Wall between the high-voltage rooms and the mechanism room of a metering cubicle; it also carries the mechanism. 100 a year, indoors.

Datum: cubicle's front left corner on the floor; x right, y back, z up.
- Side walls: inner faces at x 1.9 and 548.1. Their lips, 1.9 thick at the front (from y 0) and under the roof, reach in to x 20 and 530. Roof underside: z 1848.1.
- Rivets to the side walls at (y, z): left 28, 1229; 87.9, 1400; 87.9, 1740; right 46, 1229; 87.9, 1418; 87.9, 1758. The heads of the next cubicle's rivets stand 3 into this one, at the other wall's places.
- Mechanism: in front of y 100, on three M8 studs at (x, z) 280, 1616; 502, 1561; 340, 1300. Operating torque 67 N m.
- Switch: its Ø32 spigot crosses the wall at x 375, z 1466, after being lowered 150.
- Cable room below: ceiling at z 1215, from y 0 back. Its door ends at z 1230 and hangs from a lug at x 537. The front frame begins at z 1260.
- Door bolt, 32 x 4.76, slides vertically at x 400, y 13.7 to 18.5, and needs guiding.
- Bolt catch: screwed at x 525, y 22; its finger hangs down at x 408 to 420, y 38, and swings up to 12 forward. A lug, 1.21 thick, drops into the shelf at x 506 to 512, y 37.
- Wires rise at x 530, y 50. DIN rail fixings: x 277.5 and 492.5, z 1730.
- Handle peg: x 120, z 1680.

One sheet can be wall, ceiling and lintel together. I fold 1.9 mm steel, laser-cut, into an upright wall whose foot runs forward as a shelf at z 1215 and turns up again to 1264, behind the door's top edge and, with a lap of 4 mm, behind the front frame. The shelf is folded last. Flanges 24 deep at both sides take the rivets to the side walls.

The studs lie 145 to 195 mm from their common centre, so 67 N m puts at most some 160 N on one; plain 9 mm holes do.

The switch comes down from above, so the wall has a slot 36 wide that runs up 168 from the axis, not a round hole. The shelf guides the door bolt in a slot 0.6 mm larger all round. A further slot lets the catch's finger hang through and swing, and a narrow one holds its lug. Paired 5 mm holes hold cable ties. With only 100 a year, every opening is laser-cut.

The part in CadQuery (millimetres):

```python
"""Front wall A. It parts the mechanism from the switch. Its foot is folded forward into a shelf, and up again behind the cable door."""

from math import cos, radians, sin
import cadquery as cq


def polar(radius, angle):
    return radius * cos(radians(angle)), radius * sin(radians(angle))


T = 1.9  # 2 mm sheet
THICK = 4.76
RIVET_HOLE = 5.2
RIVET_RELIEF = 11
SCREW_PILOT = 3.8
WIDTH = 550
HEIGHT = 1850
WALL_TOP = HEIGHT - T
LIP = 20
TRAY_LIP = 24
RAIL_Z, RAIL_TOP, WALL_Y = 1215, 1264, 100
STAGGER = 18  # the right wall's rivets miss those of the next cubicle
METER_W = 250
DIN_X = 385
DIN_Z = 1730
DIN_FIXING = 107.5
BREAKER_X = 305
HEATING_X = 342
SOCKET = (80, 1388)  # the switch spindle on its fascia
CENTRES = 90
SLANT = 60
SWITCH_AT = polar(CENTRES, SLANT + 180)
AXIS_X, AXIS_Z = SOCKET[0] - SWITCH_AT[0], SOCKET[1] - SWITCH_AT[1]
POSTS = [(-95, 150), (127, 95), (-35, -166)]
BOLT_Y = 18.5
BOLT_X = 25
BOLT_W = 32
CATCH_T = 1.21
CATCH_Y = 38
CATCH_ARM = 103
CATCH_KINK = 6
CATCH_SWING = 7
CATCH_FINGER = (83, 95)
CATCH_LUG = (3, 9)
CATCH_SCREW = (24, -14)
PEG = (120, 1680)
PEG_HOLE = 8
RISER_X = 530
GROMMET_Y = 50
GROMMET_HOLE = 22
TIE_HOLE = 5
TIE_SPAN = 12
BUS_Z = 1824
TROUGH_Z = 1240


def wall_rivets(side):
    """y and z of the rivets in the left (-1) or right (1) wall."""
    shift = STAGGER if side > 0 else 0
    return [(28 + shift, RAIL_Z + 14), *((WALL_Y + T - 14, z + shift) for z in (1400, 1740))]


def block(x0, x1, y0, y1, z0, z1):
    return cq.Workplane("XY").box(x1 - x0, y1 - y0, z1 - z0, centered=False).translate((x0, y0, z0))


def folded(outside, inside, bends):
    """A sheet between two blocks, bent at a radius of T along these edges."""
    return outside.edges(bends).fillet(2 * T).cut(inside.edges(bends).fillet(T))


def pad(plane, u0, u1, v0, v1, radius, amount):
    """A rectangle with round corners, extruded."""
    outline = cq.Sketch().rect(u1 - u0, v1 - v0).vertices().fillet(radius)
    return cq.Workplane(plane).center((u0 + u1) / 2, (v0 + v1) / 2).placeSketch(outline).extrude(amount)


def discs(plane, spots, diameter, amount):
    return cq.Workplane(plane).pushPoints(spots).circle(diameter / 2).extrude(amount)


x = METER_W + AXIS_X
face = cq.Plane(origin=(0, WALL_Y, 0), xDir=(1, 0, 0), normal=(0, -1, 0))
shelf = cq.Plane(origin=(0, 0, RAIL_Z), xDir=(1, 0, 0), normal=(0, 0, 1))


def catch_plane(turn):
    """The top of the shelf at the catch's pivot, turned with the catch."""
    return cq.Plane(origin=(x + BOLT_X + CATCH_ARM, CATCH_Y, RAIL_Z + T),
                    xDir=(*polar(1, turn - CATCH_KINK), 0), normal=(0, 0, 1))


# the wall and its side flanges
wall_front, wall_foot, wall_head = WALL_Y + T - TRAY_LIP, RAIL_Z + 2 * T, WALL_TOP - 2 * T
wall = folded(block(T, WIDTH - T, wall_front, WALL_Y + T, wall_foot, wall_head),
              block(2 * T, WIDTH - 2 * T, wall_front, WALL_Y, wall_foot, wall_head), "|Z and >Y")

# the shelf and its side flanges
shelf_back, flange_top = WALL_Y - TRAY_LIP, RAIL_Z + TRAY_LIP
wall = wall.union(folded(block(T, WIDTH - T, 2 * T, shelf_back, RAIL_Z, flange_top),
                         block(2 * T, WIDTH - 2 * T, 2 * T, shelf_back, RAIL_Z + T, flange_top), "|Y and <Z"))

# the bend between wall and shelf
wall = wall.union(folded(block(3 * T, WIDTH - 3 * T, shelf_back, WALL_Y + T, RAIL_Z, flange_top),
                         block(3 * T, WIDTH - 3 * T, shelf_back, WALL_Y, RAIL_Z + T, flange_top), "|X and >Y and <Z"))

# the upstand behind the cable door
lip_left, lip_right = LIP + 0.5, WIDTH - LIP - 0.5
wall = wall.union(folded(block(lip_left, lip_right, 0, shelf_back, RAIL_Z, RAIL_TOP),
                         block(lip_left, lip_right, T, shelf_back, RAIL_Z + T, RAIL_TOP), "|X and <Y and <Z"))

wall = wall.union(block(LIP + 1, WIDTH - LIP - 1, WALL_Y, WALL_Y + T, wall_head, WALL_TOP - 0.3))

# openings in the shelf
wall = wall.cut(pad(shelf, x + BOLT_X - BOLT_W / 2 - 0.6, x + BOLT_X + BOLT_W / 2 + 0.6,
                    BOLT_Y - THICK - 0.6, BOLT_Y + 0.6, 1, T))  # guides the bolt
wall = wall.cut(discs(shelf, [(RISER_X, GROMMET_Y)], GROMMET_HOLE, T))
for turn, (near, far), slack in ((0, CATCH_LUG, 0.3), (180 + CATCH_KINK + CATCH_SWING, CATCH_FINGER, 13)):
    wall = wall.cut(pad(catch_plane(turn), near - 1.5, far + 1, -CATCH_T / 2 - slack, CATCH_T / 2, 0.5, -T))
wall = wall.cut(discs(catch_plane(0), [CATCH_SCREW], SCREW_PILOT, -T))

# openings in the wall
wall = wall.cut(pad(face, x - 18, x + 18, AXIS_Z - 18, AXIS_Z + 168, 17, -T))  # the drive shaft comes down this slot
wall = wall.cut(discs(face, [(x + u, AXIS_Z + v) for u, v in POSTS], 9, -T))
wall = wall.cut(discs(face, [PEG], PEG_HOLE, -T))

# in both side flanges: holes for its rivets, and room for the heads of the next cubicle's
for whose, diameter in ((1, RIVET_HOLE), (-1, RIVET_RELIEF - 2)):
    for side, wall_x in ((-1, 0), (1, WIDTH)):
        rivets = (cq.Workplane("YZ", origin=(wall_x, 0, 0)).pushPoints(wall_rivets(whose * side))
                  .circle(diameter / 2).extrude(8, both=True))
        wall = wall.cut(rivets)

wall = wall.cut(discs(face, [(DIN_X - DIN_FIXING, DIN_Z), (DIN_X + DIN_FIXING, DIN_Z)], RIVET_HOLE, -T))

# two holes for each cable tie, on both sides of the bundle
upright_ties = [(RISER_X, 1295), (RISER_X, 1590), (RISER_X, 1690), (RISER_X, 1755), (205, 1310)]
level_ties = [(x + 90, 1650), (400, 1662), (315, TROUGH_Z), (470, TROUGH_Z),
              (70, BUS_Z), (BREAKER_X - 50, BUS_Z), (HEATING_X + 35, BUS_Z), (490, BUS_Z)]
tie_spots = [(u + s * TIE_SPAN / 2, z) for u, z in upright_ties for s in (-1, 1)]
tie_spots += [(u, z + s * TIE_SPAN / 2) for u, z in level_ties for s in (-1, 1)]
wall = wall.cut(discs(face, tie_spots, TIE_HOLE, -T))

result = wall
```
